In the bleed valve of a vacuum pump, a spring holds this moving piece shut until the vacuum pulls it open. Positions are from the seat, measured into the pump.

- Seat: flat brass ring, 14 mm inside and 18.4 mm outside.
- The piece works in the mouth of a tapped hole, 18.6 mm clear.
- It slides on a 5.96 mm stainless stem and must seal there too.
- Spring: 12 mm outside, 9.8 mm inside, coiled round the stem. Its near end must bear 3 mm from the seat; its far end sits on a washer 21.5 mm from the seat at the normal setting.
- Lift at that setting: 5 mm, then a firm stop on the washer. The spring needs a guide.
- Spring force up to 11.3 N shut and 15 N fully lifted. Dry air, no oil.
- The piece must lie flat on the seat even if the stem leans slightly.
- 4,000 a year are needed.

Sealing on a ring and on a stem at once calls for a true face square to a close bore, so the piece is turned and reamed from brass bar, with the sealing face cut last. Brass slides dry on stainless steel.

The disc is 17 mm across and 3 mm thick. It overlaps the 14 mm seat by 1.5 mm all round and leaves 0.8 mm to the tapped hole for air. Behind it a 9 mm hub guides the spring with 0.4 mm a side. The hub ends 16.5 mm from the seat, so it meets the washer after 5 mm of lift.

Only the first 5 mm or so of the bore is a close 6 mm fit. The rest is opened to 6.5 mm. A full-length fit would hold the disc square to the stem and lift one edge off the seat if the stem leaned; the short land lets it tilt and lie flat.

The part in build123d (millimetres):

```python
"""Poppet; z = 0 is its sealing face, and -z points into the pump."""

from build123d import *

UNDER = (Align.CENTER, Align.CENTER, Align.MAX)
CUT = Mode.SUBTRACT
POPPET_D, POPPET_T, POPPET_HUB, POPPET_BORE, POPPET_LAND, POPPET_RELIEF, POPPET_LIFT = 17, 3, 9, 6, 5, 6.5, 5
REG_SPRING = dict(wire=1.1, outer=12, active_coils=7, free_length=24, fitted_length=18.5)  # opens at 60 to 900 mbar of vacuum, 620 as it stands
POPPET_L = POPPET_T + REG_SPRING["fitted_length"] - POPPET_LIFT


def facing(z, up=1):
    """A face at height z that looks up or down, with x and y as in the piece."""
    return lambda points: [Plane((x, y, z), z_dir=(0, 0, up)) for x, y in points]


def turned(*profile):
    """A solid of revolution about z, from (radius, z) corners."""
    with BuildPart() as solid:
        with BuildSketch(Plane.XZ):
            Polygon(*profile, align=None)
        revolve(axis=Axis.Z)
    return solid.part


def drilled(d, depth):
    """The room of a blind hole below z = 0, with the drill's point."""
    return turned((0, 0), (0, -depth - 0.3 * d), (d / 2, -depth), (d / 2, 0))


with BuildPart() as poppet:
    Cylinder(POPPET_D / 2, POPPET_T, align=UNDER)
    Cylinder(POPPET_HUB / 2, POPPET_L, align=UNDER)
    Hole(POPPET_BORE / 2)  # a short close land seals on the stem, and lets the disc lie flat on its seat
    with Locations(*facing(-POPPET_L, -1)([(0, 0)])):
        add(drilled(POPPET_RELIEF, POPPET_L - POPPET_LAND), mode=CUT)

result = poppet.part
```
